Two of these nuts, one above and one below, clamp a suction cup's threaded holder in a robot's tool plate and set its height.

Requirements:
- Thread M14x1. The holder offers 17.8 mm of full thread for both nuts, the plate and the adjustment.
- Plate 2 to 6 mm thick, with a 14.5 mm hole. On a 3 mm plate, 5 mm of height adjustment must remain.
- Either face may bear on the plate.
- The nut goes on from the top, over a 12 mm button.
- Tightened to 8 N m with an ordinary spanner; reset now and then.
- Dry to lightly oily workshop air, 0 to 60 °C.
- 80,000 a year.

The thread budget sets the height: (17.8 - 3 - 5) / 2 = 4.9 mm is the most a nut may take. I make it 4.5 mm.

At 8 N m the clamp force is about 8 / (0.2 × 0.014) = 2,860 N. Even if only half the height carries, the thread sees 2,860 / (π × 12.9 × 2.25) = 31 MPa in shear, which is easy for brass.

The hexagon is 17 mm across flats, a common spanner size. Its flat face reaches 16.9 mm, which leaves a 1.2 mm ring of contact outside the plate hole.

It is drilled, tapped and parted from hexagon bar, then nickel plated. Both faces have the same 30 degree corner chamfer and a 0.2 mm thread lead-in, so the nut can go on either way up. The thread's inside, about 12.9 mm, clears the button.

CAD program (build123d, mm):

```python
"""Locknut M14."""

from math import cos, radians, tan
from types import SimpleNamespace as Sizes
from build123d import *

HEX_CHAMFER = 30                        # degrees off the face
HEX_FACE_IN = 0.05                      # the chamfer starts this far inside the flats
HEX_BLUNT = 0.08                        # turned off each corner
NUT_LEAD_IN = 0.2
M6 = Sizes(d=6, pitch=1.0, length=11, relief_d=4.6, seat_d=8, grip=5.8, head_d=12, head_h=1.5, edge_r=0.6,
           key=3, key_depth=4, bore=3.05, tapped=12.5)
M14 = Sizes(d=14, pitch=1.0, length=26, foot_af=14, foot_h=5, top_d=12.3, top_h=1.2, top_r=1.5, nut_af=17, nut_h=4.5,
            flange_r=0.3, neck_d=9.6, collar_h=1.8, stem_d=8.2, button_d=12, rim_h=1.4, crown_h=0.5, screw=M6,
            relief_d=12.7, relief_w=1.5)  # room for the threading tool


def hex_outline(af, height):
    """The turned envelope of a hexagon that is chamfered on both faces."""
    face, corner = af / 2 - HEX_FACE_IN, af / 2 / cos(radians(30)) - HEX_BLUNT
    drop = (corner - face) * tan(radians(HEX_CHAMFER))
    return [(face, 0), (corner, drop), (corner, height - drop), (face, height)]


h = M14

r = h.d / 2
with BuildPart() as nut:
    with BuildSketch():
        RegularPolygon(h.nut_af / 2, 6, major_radius=False)
    extrude(amount=h.nut_h)
    with BuildSketch(Plane.XZ):
        Polygon(*hex_outline(h.nut_af, h.nut_h), (r + NUT_LEAD_IN, h.nut_h), (r, h.nut_h - NUT_LEAD_IN),
                (r, NUT_LEAD_IN), (r + NUT_LEAD_IN, 0), align=None)
    revolve(axis=Axis.Z, mode=Mode.INTERSECT)

result = nut.part
```
